Each leg of a walking exoskeleton hangs from two parallel tubes that slide sideways in the pelvis. Behind the hip drive, its housing has a flat ear, 16 mm thick, through which both tubes pass. That grip is too short on its own. Design the piece that backs up the ear on its outer side; 200 a year.

Datum: the hip axis, x forward, z up.

- Tubes: 25 mm, at x = -172, z = 48 and 112. They are bonded in 25.1 mm bores in the ear. The pelvis grips them 35 to 82.5 mm inward of the ear's inner face, depending on the hip width set.
- The ear has M6 threads right through, at (-183, 80) and (-161, 80).
- It may stand out up to 32 mm from the ear's outer face, where the drive's bearing boss ends.

The drive's peak torque of 131 N m passes through the two tubes as a couple. In addition, standing on one leg tries to tip the tubes in their bores. Use is indoors, with frequent knocks from door frames.

Tipping is resisted by bore length, so this is a thick block: 24 mm, which with the ear makes 40 mm of bore on each tube. It stays 8 mm inside the room allowed, so the drive's boss meets a door frame first.

The couple is 131 / 0.064 = 2.05 kN per tube. It acts at the pelvis, so it tips the tubes too. At the widest setting, with the tube held straight at both ends of its 82.5 mm span, the moment at the middle of the 40 mm bore is 2,050 × (82.5 / 2 + 20) = 126 N m. The pressure at the bore's ends is then 2,050 / (25 × 40) + 6 × 126,000 / (25 × 40²) = 21 MPa, which suits a bonded joint. In the ear's 16 mm alone it would be about 100 MPa.

The outline is drawn tight round the two bores and bulges at mid-height for the screws, leaving about 4 mm of wall at the thinnest place. Two 6.6 mm holes let M6 × 40 screws pass the block and use the ear's full 16 mm of thread.

It is milled from 7075. Outline, bores and screw holes are cut in one holding, so the bores stay parallel and at the right spacing for the tubes. The same block fits either leg.

The model, in CadQuery:

```python
"""Hip arm."""

import math
import cadquery as cq

M6_CLEARANCE = 6.6
LEAD_IN = 0.3
HALF = 20
EAR_Y = 4
TUBE_BORE = 25.1
WIDTH_X = -172
WIDTH_Z = (48, 112)
ARM = [(-180, 33, 8), (-158, 33, 8), (-161, 129, 8), (-178, 129, 8), (-184, 80, 10)]
ARM_SCREWS = [(-183, 80), (-161, 80)]
ARM_T = HALF + EAR_Y


def polar(r, degrees):
    return r * math.cos(math.radians(degrees)), r * math.sin(math.radians(degrees))


def heading(a, b):
    """Degrees of the outward normal of the line from wheel a to wheel b."""
    return math.degrees(math.atan2(b[1] - a[1], b[0] - a[0]) - math.acos((a[2] - b[2]) / math.dist(a[:2], b[:2])))


def wrap(before, wheel, after):
    """Where a belt lies on a wheel: the start, middle and end of its arc."""
    start = heading(before, wheel)
    sweep = (heading(wheel, after) - start) % 360
    offsets = [polar(wheel[2], start + sweep * k / 2) for k in range(3)]
    return [(wheel[0] + dx, wheel[1] + dy) for dx, dy in offsets]


def belt(plane, wheels):
    """The outline that runs anticlockwise round wheels (x, y, radius)."""
    arcs = [wrap(*trio) for trio in zip(wheels[-1:] + wheels[:-1], wheels, wheels[1:] + wheels[:1])]
    outline = cq.Workplane(plane).moveTo(*arcs[0][0]).threePointArc(*arcs[0][1:])
    for start, middle, end in arcs[1:]:
        outline = outline.lineTo(*start).threePointArc(middle, end)
    return outline.close()


def make_hip_arm():
    return (
        belt("XZ", ARM)
        .extrude(ARM_T / 2, both=True)
        # tube bores, with a lead-in
        .faces("<Y")
        .workplane(origin=(0, 0, 0))
        .pushPoints([(WIDTH_X, z) for z in WIDTH_Z])
        .cskHole(TUBE_BORE, TUBE_BORE + 2 * LEAD_IN, 90)
        # clearance holes for the screws
        .faces("<Y")
        .workplane(origin=(0, 0, 0))
        .pushPoints(ARM_SCREWS)
        .hole(M6_CLEARANCE)
    )


result = make_hip_arm()
```
